This is the pillar at the left front corner of a toy car. It shapes the nose and offers places for a child's own pieces.

Measure from the lowest place, at axle height; up and toward the car's middle are positive. Pegs of the 10 mm brick system (hole 7.3 mm, counterbores 8 x 0.9 mm, depth 9.9 mm) should fit, pointing fore and aft, at the datum, 60 mm above it, and 20 mm from that upper place, toward the middle and 30 degrees below level.

The only support is a hole of the same system in the side of a rod. It is 30 mm up, its axis runs across the car, and the rod's face stands 5.05 mm toward the middle. A turning wheel hub passes 5.2 mm outboard of the datum. On the same axle, 10 mm behind the datum, turns a gear 42 mm across, whose face passes 5.2 mm toward the middle. The chassis begins 5.05 mm behind the datum, with a flat front that reaches from 5 mm below it to 45 mm above.

Loads are a child's fingers only. Quantity: 20,000 a year.

Three hole positions and one sideways support suggest a bent bar: a 60 mm leg and a 20 mm leg that droops by 30 degrees. The bar is 9.4 mm wide. The round bosses at the holes grow to 10 mm, which leaves 0.2 mm to the turning hub, and as much to the gear on the other side.

It is injection moulded in ABS. A solid bar would sink and cool slowly, so it is cored from behind to side walls of about 1.6 mm and a 2 mm front. The front edges are well rounded, as fingers meet them.

A hollow stud stands on the inner side, 30 mm up. It is 4.5 mm long and 7.35 mm across near its tip, which is bevelled to lead in. Low ribs bring it to about 7.5 mm and crush as it enters the 7.3 mm hole, so moulding scatter doesn't decide the grip. Its 5.1 mm bore keeps the wall thin. A thicker pad backs it, and it needs a slide in the mould.

As drawn, nothing stops the stud at the right depth. The pad is 7.8 mm across, so it slips into the rod's 8 mm counterbore, and the bar's side meets the rod only after 0.35 mm. A firm push closes the 0.2 mm at the gear first, and the lowest boss then rubs on it. The pad must stand 1.1 mm higher, as a ring round the open bore, so that it rests on the counterbore's floor.

One stud holds the pillar in its hole by friction alone, which is enough for light additions. The chassis keeps its angle: it stands 0.1 mm behind the bar, both below the stud and up to 15 mm above it, and so stops it within half a degree either way.

The model, in CadQuery:

```python
"""Left upright. The origin is the middle of the lowest hole; x points outboard, away from the car's middle, y up and z forward."""

import math
import cadquery as cq

BEAM = 9.9  # section of every rod
HALF = BEAM / 2
DRAFT, FULL_DRAFT = 0.7, 1
HOLE = 7.3  # peg hole, at its waist
MOUTH, MOUTH_DEPTH = 8, 0.9  # counterbore
PEG_BORE = 5.1
STUD = 4.5  # end stud of a rod
STUD_D, STUD_RIBS = HOLE + 0.05, HOLE + 0.2  # a stud at its tip, and over its ribs
WORM_Z = 30
UPRIGHT, UPRIGHT_TIP, UPRIGHT_DROP = 60, 20, 30  # long leg, short leg, the short leg's angle below level
UPRIGHT_BAR = 9.4


def lean(height, angle=DRAFT):
    return height * math.tan(math.radians(angle))


def polar(radius, angle, centre=(0, 0)):
    return (
        centre[0] + radius * math.cos(math.radians(angle)),
        centre[1] + radius * math.sin(math.radians(angle)),
    )


def turned(*points):
    """A solid of revolution about z, from (radius, z) points."""
    return cq.Workplane("XZ").polyline(points).close().revolve(360, (0, 0, 0), (0, 1, 0))


def both_ends(*points):
    """The points, and their mirror image below z = 0."""
    return [*points, *[(r, -z) for r, z in points[::-1] if z]]


def peg_hole():
    """The system's hole through a rod, with a counterbore at each end."""
    seat = HALF - MOUTH_DEPTH
    return turned(*both_ends((HOLE / 2, 0), (HOLE / 2 + lean(seat, FULL_DRAFT), seat), (MOUTH / 2 - 0.02, seat), (MOUTH / 2, HALF + 0.2), (0, HALF + 0.2)))


def stub(root, tip):
    """A solid stud that tapers like the hole; eight low ribs along it crush as it is pressed in."""
    r = [STUD_D / 2 + lean(STUD - z, FULL_DRAFT) for z in (root, tip)]
    ribs = (
        cq.Workplane("XY", origin=(0, 0, root))
        .polygon(8, 2 * r[0] + STUD_RIBS - STUD_D)
        .extrude(tip - root, taper=FULL_DRAFT)
    )
    lead_in = turned((0, root), (r[1] + 0.5, root), (r[1] + 0.5, tip - 1.2), (r[1] - 0.3, tip), (0, tip))
    return ribs.union(turned((0, root), (r[0], root), (r[1], tip), (0, tip))).intersect(lead_in)


def stud():
    """A hollow stud that stands on z = 0."""
    bore = turned((0, 0), (PEG_BORE / 2 - lean(STUD), 0), (PEG_BORE / 2, STUD), (0, STUD))
    return stub(-0.3, STUD).cut(bore)


corner = (0, UPRIGHT)
tip = polar(UPRIGHT_TIP, 180 + UPRIGHT_DROP, corner)
upright_holes = [(0, 0), corner, tip]


def upright_outline(width, z):
    """The two legs of an upright, with round ends and a fillet in the crook."""
    r = width / 2
    normal = 90 + UPRIGHT_DROP  # square to the short leg
    reach = 3 + UPRIGHT_BAR / 2  # from the legs' middle lines to the fillet's centre
    crook = (-reach, UPRIGHT - reach / math.tan(math.radians((90 - UPRIGHT_DROP) / 2)))
    return (
        cq.Workplane("XY", origin=(0, 0, z))
        .moveTo(r, 0)
        .lineTo(r, UPRIGHT)
        .threePointArc(polar(r, normal / 2, corner), polar(r, normal, corner))
        .lineTo(*polar(r, normal, tip))
        .threePointArc(polar(r, normal + 90, tip), polar(r, normal + 180, tip))
        .lineTo(*polar(reach - r, normal, crook))
        .threePointArc(polar(reach - r, normal / 2, crook), polar(reach - r, 0, crook))
        .lineTo(-r, 0)
        .threePointArc((0, -r), (r, 0))
        .close()
        .val()
    )


def drafted_upright(width, z0, z1):
    """The outline raised from z0 to z1, narrowing on the way."""
    end_width = width - 2 * lean(abs(z1 - z0), FULL_DRAFT)
    wires = [upright_outline(width, z0), upright_outline(end_width, z1)]
    return cq.Workplane(obj=cq.Solid.makeLoft(wires, True))


side = -1

nose = HALF - 0.7
bar = drafted_upright(UPRIGHT_BAR, 0, nose).faces(">Z").edges().fillet(nose - 0.3)
bar = bar.union(drafted_upright(UPRIGHT_BAR, 0, -HALF))

# cored from behind
groove = drafted_upright(UPRIGHT_BAR - 3.2, -HALF, nose - 2).faces(">Z").edges().fillet(2)
bar = bar.cut(groove)

boss_r = (BEAM + 0.1) / 2
boss = turned(*both_ends((boss_r, 0), (boss_r - lean(HALF, FULL_DRAFT), HALF), (0, HALF)))
for x, y in upright_holes:
    bar = bar.union(boss.translate((x, y, 0)))
for x, y in upright_holes:
    bar = bar.cut(peg_hole().translate((x, y, 0)))

# side stud
place = cq.Location((side * HALF, WORM_Z, 0), (0, side * 90, 0))
plug = turned((0, -0.1), (MOUTH / 2 - 0.1, -0.1), (MOUTH / 2 - 0.1, -1.8), (0, -1.8))
for piece in (stud(), plug):
    bar = bar.union(cq.Workplane(obj=piece.val().moved(place)))

result = bar
```
